An underwater crawler holds on to steel by magnets that hang 7 mm clear between its wheels. The tread decides how much of that gap survives and how well the machine grips.

- Aluminium wheel: rim 168 across, 52 wide.
- Rolling diameter: 180.
- Load on each wheel: up to 940 N towards the steel.
- Drive force at each tread: up to 510 N.
- Sinking under load: about 0.5 mm, no more than 1.
- The machine tips sideways about the outermost line where the tread bears, so that line should lie as far out as the rim allows.
- Sea water, wet steel, shell remains.
- 20 a year.

The two diameters leave 6 mm of rubber. Chloroprene stands up to sea water. At 85 Shore A it is hard enough to sink only about 0.5 mm, which is to be measured; soft rubber would grip better but eat into the magnets' gap.

The tread is flat across its width. A crown would move the bearing line towards the middle and make the machine easier to tip. Only the two edges are rounded, by 3 mm, so that they don't tear on shell, and 46 mm stays flat.

The rubber is vulcanised onto the wheel in a two-part mould. The drive force passes through the bond mostly above the patch that touches the steel. Sunk by 0.5 mm, the tread bears over a length of 2√(90² − 89.5²) = 19 mm and a width of 46 mm, so the drive force shears the bond there with about 510 / (19 × 46) = 0.6 MPa. A sound vulcanised bond bears several MPa. There is no groove to hold it and no loose tyre to creep. The plain profile keeps the mould cheap enough for 20 a year.

The part in OpenSCAD (millimetres):

```openscad
// Tyre.

$fn = 96;

WHEEL_D = 180;
WHEEL_WIDE = 52;
RIM_D = 168;
TYRE_EDGE = 3;  // the tread is flat and hard, 85 Shore A: the module tips only about its outer edge, and sinks 0.5 under the magnets

module profile() {
    hull() {
        translate([RIM_D / 2, 0])
            square([WHEEL_D / 2 - TYRE_EDGE - RIM_D / 2, WHEEL_WIDE]);
        for (y = [TYRE_EDGE, WHEEL_WIDE - TYRE_EDGE])
            translate([WHEEL_D / 2 - TYRE_EDGE, y])
                circle(r = TYRE_EDGE);
    }
}

module tyre() {
    rotate_extrude($fn = 360)
        profile();
}

tyre();
```
